- Two of these, back to back, make the rim of a pipe crawler's 200 mm pneumatic wheel. With four wheels a machine, that is 1,600 a year.
- Tyre: 4 inch bead, on a seat 100 mm across; 46 mm between the rim's flanges. Tyre and tube must go on without levers.
- Tube valve: 7 mm stem, leaving the bead seat inward and sideways at 45°.
- Wheel adapter: 35.7 mm pilot, flat flange 72 mm across, four M6 bolts on a 56 mm circle.
- Loads: 22 N m peak torque, 560 N shock on the tread.
- Wet sewage; the wheel is hosed down after each job.

A split rim lets the tyre go on by hand, and if both halves are alike one tool makes all 1,600. That suits spinning over a single mandrel; press dies would cost more to start.

The sheet is 1.2 mm DC01, which spins easily, and is powder coated against sewage. A flat web out to 72 mm diameter meets the adapter. From there a 14 mm bend leads into the bead seat, and a flange flares to 59 mm radius on the tyre's side. Each half is 23 mm deep to that flange, giving 46 together.

At peak torque each bolt carries 22 / 0.028 / 4 = 196 N. Even on one sheet that is 196 / (6 × 1.2) = 27 MPa.

The same bolts hold the halves together against the tyre's air. Each bar pushes them apart with about π × (50² − 36²) × 0.1 = 380 N on the bends alone, and the beads add to that, so undoing the nuts on a full tyre throws the outer half off. So "DEFLATE FIRST" is printed over the coating, on the side away from the tyre, in two lines of 3 mm letters between the two nuts furthest from the valve hole, where the stem can't cover them. The ink is a two-part epoxy, to stand the hosing. The adapter hides the words on the inner half; the outer half shows them.

The 8 mm valve hole goes through the large bend, in line with the stem. Every half has one, and each wheel uses only one of its two; that is the price of a single part. Left open and sharp-edged, the idle hole would let the tube bulge into it and chafe. So both holes have their edges rounded by 0.3 mm on the tyre's side before coating, and an 8 mm rubber plug fills the idle one, its flat head under the tube. That head is 12 mm across and only 1.5 mm thick, because the valve's stem can pass 14 × (√2 − 1) − 3.5 = 2.3 mm above the idle hole.

The part in CadQuery (millimetres):

```python
"""Rim half."""

import math
import cadquery as cq

BOLT_CLEAR = 6.6  # M6, ISO 273
WHEEL_PCD = 56
RIM_HOLE = 36
RIM_T, RIM_WEB_R, BEAD_R, RIM_HALF_W, RIM_LIP = 1.2, 36, 50, 23, (59, 25.8)  # a 4 inch bead seat
RIM = [(RIM_HOLE / 2, 0), (BEAD_R, 0), (BEAD_R, RIM_HALF_W), (RIM_LIP[0] - 2.8, RIM_HALF_W), RIM_LIP]  # the tyre's side of it
RIM_BENDS = [BEAD_R - RIM_WEB_R, 2.5, 5]
VALVE_SLANT = 45
VALVE_D = 7
VALVE_EDGE_R = 0.3  # the tube lies on this edge; a rubber plug fills the hole that has no valve
VALVE_WAY = (-math.cos(math.radians(VALVE_SLANT)), 0, math.sin(math.radians(VALVE_SLANT)))


def rim_section():
    lip = RIM_T * math.sqrt(0.5)  # the lip flares at 45 degrees
    inside = [
        (RIM_HOLE / 2, RIM_T),
        (BEAD_R - RIM_T, RIM_T),
        (BEAD_R - RIM_T, RIM_HALF_W + RIM_T),
        (RIM[3][0] - RIM_T * math.tan(math.radians(22.5)), RIM_HALF_W + RIM_T),
        (RIM_LIP[0] - lip, RIM_LIP[1] + lip),
    ]
    web, seat, flare = RIM_BENDS
    bends = [
        *zip(RIM[1:4], RIM_BENDS),
        *zip(inside[1:4], (web - RIM_T, seat + RIM_T, flare - RIM_T)),
    ]
    section = cq.Sketch().polygon([*RIM, *reversed(inside), RIM[0]])
    for (r, z), radius in bends:
        section = section.reset().vertices(cq.selectors.NearestToPointSelector((r, z, 0))).fillet(radius)
    return section.reset()


# its seam lies clear of the valve hole
rim = cq.Workplane("YZ").placeSketch(rim_section()).revolve(360, (0, 0, 0), (0, 1, 0))

# The wheel bolts hold the halves together too: "DEFLATE FIRST" is printed between the two nuts furthest from the valve hole
rim = (
    rim.copyWorkplane(cq.Workplane("XY", origin=(0, 0, RIM_T)))
    .polarArray(WHEEL_PCD / 2, 45, 360, 4)
    .hole(BOLT_CLEAR)
)

valve_plane = cq.Plane(
    origin=(BEAD_R + 9 * VALVE_WAY[0], 0, 9 * VALVE_WAY[2]), xDir=(0, 1, 0), normal=VALVE_WAY
)
rim = rim.copyWorkplane(cq.Workplane(valve_plane)).hole(VALVE_D + 1, 5)

# The valve hole's edge on the tyre's side; the one on the other side lies further from the bead seat's corner
rim = rim.edges(cq.selectors.NearestToPointSelector((BEAD_R, 0, 0))).fillet(VALVE_EDGE_R)

result = rim
```
